- Two of these, one above and one below, join the front and back plates of a turning head into a stiff box. 200 a year.
- Datum: column front x = 0, turning axis y = 0. The two lie level, about 450 mm apart.
- Back plate: front face at x = 209, from y = -226 to 165.
- Front plate: rear face at x = 305, reaching out to y = -613, where it carries a heavy reducer and motor at y = -350.
- A side wall closes the box at y = 96.
- The carriage's cross plate lies behind the back plate and ends at y = -262.
- The upper one passes two 4 mm oil tubes at x = 276 and 283, y = -250, and carries an M8 earth stud near x = 235, y = -318.
- Each takes about 11 kN of push or pull along x from the overhung load.

Eleven kN is little for plate loaded edge to edge: over the 322 mm that meet the back plate, 12 mm of thickness gives 11,000 / 3,864 = 2.8 MPa. The thickness serves the welds and the overhanging wing instead. I use S235, cut by laser and welded in.

The outline fills the 96 mm between the plates, then runs on behind the front plate to y = -594 as a rib under the reducer's wing. Just past the cross plate it widens back to x = 173, clearing that plate's edge by 6 mm, so the rib is 132 mm deep near the box. It tapers to 54 mm at the free end, where the bending dies out. It stops 19 mm short of the front plate's edge.

A 24 mm hole takes the oil tubes in a rubber bush. Both decks get this hole and the M8 thread, so one part number serves top and bottom.

The part in build123d (millimetres):

```python
"""Deck."""

from collections import namedtuple
from functools import cache
from build123d import *

PITCH = {4: 0.7, 5: 0.8, 6: 1.0, 8: 1.25, 10: 1.5, 12: 1.75, 16: 2.0, 20: 2.5}  # ISO 261 coarse
UP, DOWN = (Align.CENTER, Align.CENTER, Align.MIN), (Align.CENTER, Align.CENTER, Align.MAX)
Holes = namedtuple("Holes", "kind d at depth pitch")


def tapped(thread, at, depth=None, pitch=None):
    return Holes("tap", thread, at, depth, pitch or PITCH[thread])


def up(x=0, y=0, z=0):
    return Location((x, y, z))


def on(face, points):
    return [face * Location(point) for point in points]


LINE_HOLE = 24
CROSS_FRONT = 192
BACK_T = 17
FRONT_FACE = 335
FRONT_T = 30
BOX_X = (CROSS_FRONT + BACK_T, FRONT_FACE - FRONT_T)
FAR_WALL_Y = 96
DECK_T = 12
DECK_OUTLINE = [(BOX_X[1], FAR_WALL_Y), (BOX_X[0], FAR_WALL_Y), (BOX_X[0], -268), (173, -268), (173, -325), (251, -594), (BOX_X[1], -594)]
DECK_HOLE_AT, DECK_EARTH_AT = (280, -250), (235, -318)
DECK_HOLES = [tapped(8, [DECK_EARTH_AT])]


def bore(table, face, through):
    """Cuts a table's holes down from a face. A blind thread's core runs three pitches on."""
    for holes in table:
        with Locations(*on(face, holes.at)):
            Cylinder(holes.d / 2, holes.depth or through, align=DOWN, mode=Mode.SUBTRACT)
            if holes.depth and holes.pitch:
                Cylinder((holes.d - holes.pitch) / 2, holes.depth + 3 * holes.pitch, align=DOWN, mode=Mode.SUBTRACT)


def barrel(diameter, z0, z1, mode=Mode.ADD):
    with Locations((0, 0, min(z0, z1))):
        Cylinder(diameter / 2, abs(z1 - z0), align=UP, mode=mode)


def outline(points, rounds=()):
    """A polygon, with (corner's index, radius) for each corner that is rounded."""
    with BuildSketch() as shape:
        with BuildLine():
            Polyline(*points, close=True)
        make_face()
        for index, radius in rounds:
            fillet(shape.vertices().sort_by_distance((*points[index], 0))[0], radius)
    face = shape.face()
    return face if face.normal_at().Z > 0 else -face


@cache
def make_deck():
    with BuildPart() as deck:
        extrude(outline(DECK_OUTLINE), DECK_T)
        with Locations(DECK_HOLE_AT):
            barrel(LINE_HOLE, 0, DECK_T, Mode.SUBTRACT)
        bore(DECK_HOLES, up(z=DECK_T), DECK_T)
    return deck.part


result = make_deck()
```
